Between a carbon propeller and its four clamping screws goes a plate that spreads their load and also carries a light spinner. The propeller's hub is 24 mm across and 8 mm thick, with M3 holes on a 12 mm circle; behind it the motor's boss is threaded 6.5 mm deep. The motor's centring stub ends 3 mm below the hub's front face. The spinner has a bore of 31.2 mm. The assembly turns at up to 4,500 rpm with 0.4 N m and about 15 N of thrust. The yearly need is eight.

The screws must stay tight, so everything under their heads should be metal or carbon. A nylon spinner clamped there would creep. I laser-cut the plate from 2.5 mm aluminium 6061-T6.

That thickness suits an M3 x 16 screw: 16 less 8 for the hub and 2.5 for the plate leaves 5.5 mm of thread in a 6.5 mm hole. At peak torque each screw's share is 0.4 / (4 × 0.006) = 17 N, which clamping friction can carry.

The plate is 31 mm across and fits the spinner's bore with 0.2 mm for glue, so the spinner carries no screw load. The stub stops short of the plate, so it needs no centre hole. Four 5 mm holes between the screws take off a little weight and leave 2.5 mm to the rim.

CAD program (CadQuery, mm):

```python
"""Propeller plate. Clamps the propeller's carbon hub with no plastic under the screws' heads, and carries the spinner on its rim."""

import cadquery as cq

M3_CLEAR = 3.4
PROP_HOLES = 12
PROP_PLATE_D, PROP_PLATE_T = 31, 2.5  # under the heads of the propeller's screws

plate = (
    cq.Workplane("XY")
    .circle(PROP_PLATE_D / 2)
    .extrude(PROP_PLATE_T)
    .faces(">Z")
    .workplane()
    .polarArray(PROP_HOLES / 2, 0, 360, 4)
    .hole(M3_CLEAR)
    .faces(">Z")
    .workplane()
    .polarArray(10.5, 45, 360, 4)
    .hole(2 * 2.5)
)

result = plate
```
